A brake in a robot joint stops the motor shaft by squeezing this disc, through a bonded lining on each face (34 to 46 mm diameter), with 1.0 Nm in all. The shaft drives it by a 31.5 mm collar with six slots, one every 60° from 0°, each 4.2 mm wide with straight sides out from radius 14.8 mm and a round bottom at 12.7 mm; the disc must slide along them freely, and its play, divided by the 100:1 gear, may be at most one arc minute. Fixed posts stand outside 47 mm diameter, a magnet works 2 mm away and mustn't hold the disc, and the slots leave room for up to 1.2 mm of thickness. Yearly need: 1,500.

An ordinary steel disc would be drawn towards the magnet and drag, so this one is 304 stainless. It is 1 mm thick, cut by laser and ground on both faces, since its thickness is part of the brake's air gap.

The 46 mm outside supports the full lining and stays 0.5 mm clear of the posts. The 31.9 mm bore clears the collar, and six lugs reach inward into the slots. They are 4.0 mm wide, which leaves 0.2 mm of play: 0.2 / 15.3 rad is 0.75°, or 0.45 arc minutes after the gear.

Each lug carries about 1.0 / (6 × 0.0153) = 11 N on a straight flank about 0.81 mm long, as the round collar ends at 15.61 mm beside the slot, or some 13.5 MPa. Straight flanks push squarely, so the disc isn't wedged outward and can still float.

The model, in build123d:

```python
"""Friction disc. A lining is bonded to each face. The lugs' straight flanks slide in the shaft's slots; their play is 0.45 arc minutes at the output."""

from math import cos, radians, sin
from build123d import *

COLLAR_D = 31.5
DRIVE_SLOTS, DRIVE_SLOT_R = [60 * k for k in range(6)], 14.8  # in the collar, for the friction disc's lugs
DRIVE_SLOT_W = 4.2
DISC_T = 1
DISC_D = 46
DISC_PLAY = 0.2


def polar(radius, angle, side=0):
    """The point so far out at that angle, and so far to its left."""
    a = radians(angle)
    return radius * cos(a) - side * sin(a), radius * sin(a) + side * cos(a)


def circle_of(radius, angles, z=0):
    return Locations(*[Location((*polar(radius, a), z), (0, 0, a)) for a in angles])


def ring(bore, outside, z=0):
    with BuildSketch(Plane.XY.offset(z)) as face:
        Circle(outside / 2)
        Circle(bore / 2, mode=Mode.SUBTRACT)
    return face.sketch


def open_slots(width, radius, spans, z=0):
    """Pockets with round inner ends that run out through a rim; each spans from one angle to another."""
    with BuildSketch(Plane.XY.offset(z)) as slots:
        for first, last in spans:
            with circle_of(radius + width / 2, {first, last}):
                SlotCenterToCenter(width, width)
            if first != last:
                SlotArc(Edge.make_circle(radius, start_angle=first, end_angle=last), width)
                Polygon(polar(radius, first), polar(radius + width, first), polar(radius + width, last), polar(radius, last), align=None)
    return slots.sketch


def drive_slots(width=DRIVE_SLOT_W):
    return open_slots(width, DRIVE_SLOT_R, [(a, a) for a in DRIVE_SLOTS])


with BuildPart() as disc:
    extrude(ring(COLLAR_D + 2 * DISC_PLAY, DISC_D), DISC_T)
    extrude(drive_slots(DRIVE_SLOT_W - DISC_PLAY), DISC_T)

result = disc.part
```
